The thumb of a prosthetic hand needs a body that houses its drive and gives it a thumb's shape. Origin on the hinge's axis; x to the tip, z to the thumb's back.

- Drive case: 12.4 mm wide, top at z 16.4 to 17.4, with a flange behind it to x 15.4 and, at its foot, a heel of the same width to x 16.5, z -0.5 to 4.
- Motor: 10 mm across, at z 11, to x 49.2.
- A metal bar carries the load: 12 mm wide, z -4 to -0.5, x 8.8 to 20; then 7 mm wide, top at z 4.2, underside rising from z -4 to 1.8, to x 42. The body slides over case, motor and bar from the tip's end and is bonded to the bar.
- A ribbon cable, 2.7 mm wide and 0.6 mm thick, leaves the motor's rear end. It must get back to the hinge and come out on its axis at one side, unseen. There it lies coiled in a drum, 12.8 mm across, whose open side is at y -8.65; the body closes it.
- The hinge's shaft, 3 mm across, is pushed in along the axis from the other side once the body is on. A shear pin of 2.5 mm, parallel to it, stands at z -4.8 when the thumb is shut, and must show.
- A rubber cover, 1.1 mm thick, goes over the outer part from x 35. With it the thumb may reach x 90.
- Pinch: 5 N at x 79. Sweat. 150 a year, without a mould.

A body with a stepped cavity and a hidden cable way would need a costly mould with cores. Printed from PA12 powder it needs no tool, and the inside can follow the parts it holds.

The cavity opens at the hinge and, as far as x 29, underneath. It is 12.9 mm wide for the case, then an 11 mm bore for the motor, and a slot that leaves the 7 mm bar 0.25 mm a side for glue. Powder printing holds about 0.3 mm on such widths: with only 0.1 mm a side the slot may come out at 6.9 mm and the case's room at 12.3 mm, and the body would not go on. With 0.25 mm they are at least 7.2 and 12.6 mm, and the glue fills the rest. The walls beside the case are up to 1.95 mm thick. The wall is about 1 mm round the motor under the rubber, and runs out to a thin edge beside the bar's wide foot. Past the bar's end at x 42 these walls carry the pinch alone, but that is only 5 N x 37 mm, or 0.19 N m.

A channel 3.2 mm wide lets the ribbon turn back behind the motor, run between motor and bar, and go along the case's side in a shallow groove. Two round ears, 12.8 mm across, cover the hinge, and one closes the drum at a gap of 0.25 mm. With 0.25 mm a side in the cavity the body could be bonded that far to one side, and the ear would rub on the drum. So equal strips of foil, as thick as will go in between the ears and the case, keep it in the middle until the glue has set. The ribbon leaves through the eye of the ear at the drum, and a slot in the ear lets it be laid in. This must be done before the ear reaches the bar's foot, since the ribbon can't pass between ear and case. The other ear's eye lets the shaft in, and its slot shows the shear pin.

From x 35 the outside steps in by 1.1 mm, so the rubber lies flush. The end beyond the channel is solid.

The model, in CadQuery:

```python
"""Thumb body. Slides over the thumb's drive and is bonded on the metal bar, here called the bone: x runs to the tip. Two round ears cover the hinge, and one is the floor of the drum for the ribbon cable, here called the lead."""

import math
import cadquery as cq

THUMB_BODY = [(3, 8.4, -4.2, 18.5, 2.7, 4.5, 0), (14, 8.4, -4.2, 19.1, 2.7, 4.5, 0), (27, 8.2, -4.2, 18.8, 2.6, 3.4, 0), (35, 8, -3, 18.7, 2.55, 3, 0)]
THUMB_TIP = [THUMB_BODY[-1], (45, 7.7, -0.6, 18.6, 2.5, 2.6, 0), (56, 7.4, 0.2, 18.6, 2.4, 2.5, 0), (67, 7.5, 0.6, 18, 2.4, 2.4, 0), (74, 7.2, 2.6, 17, 2.3, 2.5, 0), (82, 5.8, 6.8, 15.4, 2.2, 2.4, 0)]
GAP = 0.25  # round what moves in a printed piece
MODULE = 0.6
TEETH = 24
SHIFT = 0.5
WORM_D = 7
CENTRES = (MODULE * TEETH + WORM_D) / 2 + SHIFT * MODULE
SHEAR_D = 2.5
HOUSING_HALF, HOUSING_R, HOUSING_EDGE, HOUSING_LEAN = 6.2, 16.4, 6, 4
HOUSING_REAR = -14
HOUSING_FOOT = -0.5
LIP = 6.8
ADAPTER_FLANGE = (11, 1.4, 10)
MOTOR_D = 10
GEARHEAD_LONG = 13
MOTOR_LONG = 18
ENCODER_LONG = 2.8
MOTOR_FACE = HOUSING_REAR - ADAPTER_FLANGE[1]
MOTOR_END = MOTOR_FACE - GEARHEAD_LONG - MOTOR_LONG - ENCODER_LONG
SEAT_THICK = 3.5
SEAT_FRONT = -8.8
LEAD_GROOVE = (3.2, 1.2)  # only the first number, the width, is used here
DRUM_R = 6.4


def polar(r, angle):
    return r * math.cos(math.radians(angle)), r * math.sin(math.radians(angle))


def eased(rows, x):
    """The row at x, on curves that pass through the given rows and never overshoot them."""
    k = min(max(sum(r[0] <= x for r in rows) - 1, 0), len(rows) - 2)
    rate = lambda i: [(v - u) / (rows[i + 1][0] - rows[i][0]) for u, v in zip(rows[i], rows[i + 1])]
    slope = lambda i: [2 * p * q / (p + q) if p * q > 0 else 0 for p, q in zip(rate(max(i - 1, 0)), rate(min(i, len(rows) - 2)))]
    h = rows[k + 1][0] - rows[k][0]
    t = min(max((x - rows[k][0]) / h, 0), 1)
    return [(1 + 2 * t) * (1 - t) ** 2 * a + t * (1 - t) ** 2 * h * p + t * t * (3 - 2 * t) * b + t * t * (t - 1) * h * q for a, b, p, q in zip(rows[k], rows[k + 1], slope(k), slope(k + 1))][1:]


def closed_curve(points):
    return cq.Wire.assembleEdges([cq.Edge.makeSpline([cq.Vector(*p) for p in points], periodic=True, parameters=list(range(len(points) + 1)))])


def limb(rows, wall=0.0, dome=0.0, tip=0.2, seam=-90):
    """A smooth solid along x through the rows, or the room inside its wall. dome rounds the far end over that length, down to the share tip."""
    x0, x1 = rows[0][0], rows[-1][0] - dome
    count = max(round((x1 - x0) / 2.5), 3)
    stations = [(x0 + (x1 - x0) * k / count, 1) for k in range(count + 1)]
    if dome:
        stations += [(x1 + (dome - wall) * math.sin(math.radians(a)), tip + (1 - tip) * math.cos(math.radians(a))) for a in (25, 45, 62, 76, 86)]
    sections = []
    for x, share in stations:
        half, z0, z1, above, below, y = eased(rows, x)
        points = []
        for k in range(24):
            c, s = polar(1, seam + 15 * k)
            n = above if s > 0 else below
            r = share * (abs(c) ** n + abs(s) ** n) ** (-1 / n)
            points.append((x, y + (half - wall) * r * c, (z0 + z1) / 2 + ((z1 - z0) / 2 - wall) * r * s))
        sections.append(closed_curve(points))
    return cq.Workplane(obj=cq.Solid.makeLoft(sections))


THUMB_SKIN, THUMB_DOME = 1.1, 6.5  # of rubber over the thumb's end
BONE_UNDER, BONE_TOP, BONE_FOOT, BONE_HALF, BONE_END = HOUSING_FOOT - SEAT_THICK, 4.2, (-SEAT_FRONT, 20, 6), 3.5, 42  # foot: from, to, half width
BONE_TIP = 1.8
LEAD_TURN = 55  # the lead turns back behind the motor


def thumb_end():
    return limb(THUMB_TIP, THUMB_SKIN, dome=THUMB_DOME)


fit, rear, foot, wide = 0.25, THUMB_BODY[0][0], BONE_FOOT[1], LEAD_GROOVE[0]  # fit: a side, since powder printing holds 0.3 mm on these widths; foil centres the body while the glue sets
half, roof = HOUSING_HALF + fit, (HOUSING_R - HOUSING_REAR * math.sin(math.radians(HOUSING_LEAN))) / math.cos(math.radians(HOUSING_LEAN)) + fit

ear = cq.Workplane("XZ", origin=(0, -half, 0)).circle(DRUM_R).extrude(THUMB_BODY[0][1] - half)
body = limb(THUMB_BODY).union(thumb_end()).union(ear).union(ear.mirror("XZ"))

housing = (
    cq.Workplane("XY", origin=(rear, 0, -6))
    .box(-MOTOR_FACE + 0.3 - rear, 2 * half, roof + 6, centered=(False, True, False))
    .edges("|X and >Z")
    .fillet(HOUSING_EDGE)
)
motor = cq.Workplane("YZ", origin=(rear, 0, CENTRES)).circle(MOTOR_D / 2 + 0.5).extrude(-MOTOR_END + 1 - rear)
bone_foot = cq.Workplane("XY", origin=(rear, 0, -6)).box(foot + 0.3 - rear, 2 * half, BONE_TOP + fit + 6, centered=(False, True, False))
body = body.cut(housing).cut(motor).cut(bone_foot)

mouth = foot + 9
under = lambda x: BONE_UNDER + (BONE_TIP - BONE_UNDER) * (x - foot) / (BONE_END - foot) - fit
seat = [(rear, -6), (mouth, -6), (mouth, under(mouth)), (BONE_END + 0.3, under(BONE_END + 0.3)), (BONE_END + 0.3, BONE_TOP + fit), (rear, BONE_TOP + fit)]
body = body.cut(cq.Workplane("XZ", origin=(0, BONE_HALF + fit, 0)).polyline(seat).close().extrude(2 * (BONE_HALF + fit)))

lead = (
    cq.Workplane("XY", origin=(rear, 0, 3.7))
    .box(LEAD_TURN + 1 - rear, wide, 13.2 - 3.7, centered=(False, True, False))
    .edges("|Y and >X")
    .fillet(3.5)
)
side_groove = cq.Workplane("XY", origin=(0, -half - 0.8, 0.2)).box(foot - 2, 0.8, wide, centered=False)  # the lead runs along the housing's side,
turn = (
    cq.Workplane("XY", origin=(0, 0, 0.2))
    .polyline([(rear, 0), (rear, -half), (foot - 4, -half), (foot - 4, -half - 0.8), (foot - 2, -half - 0.8), (foot + 14, -wide / 2), (foot + 14, 0)])
    .close()
    .extrude(LIP)
)  # and turns in under the motor
body = body.cut(lead).cut(side_groove).cut(turn)

eye = cq.Workplane("XZ", origin=(0, 10, 0)).circle(2.8).extrude(20)
slot = cq.Workplane("XY", origin=(0, 0, -DRUM_R)).box(SHEAR_D + 2 * GAP, 20, DRUM_R, centered=(True, True, False))  # lets the lead into the ear's eye, and shows the shut thumb's shear pin
body = body.cut(eye).cut(slot)

result = body
```
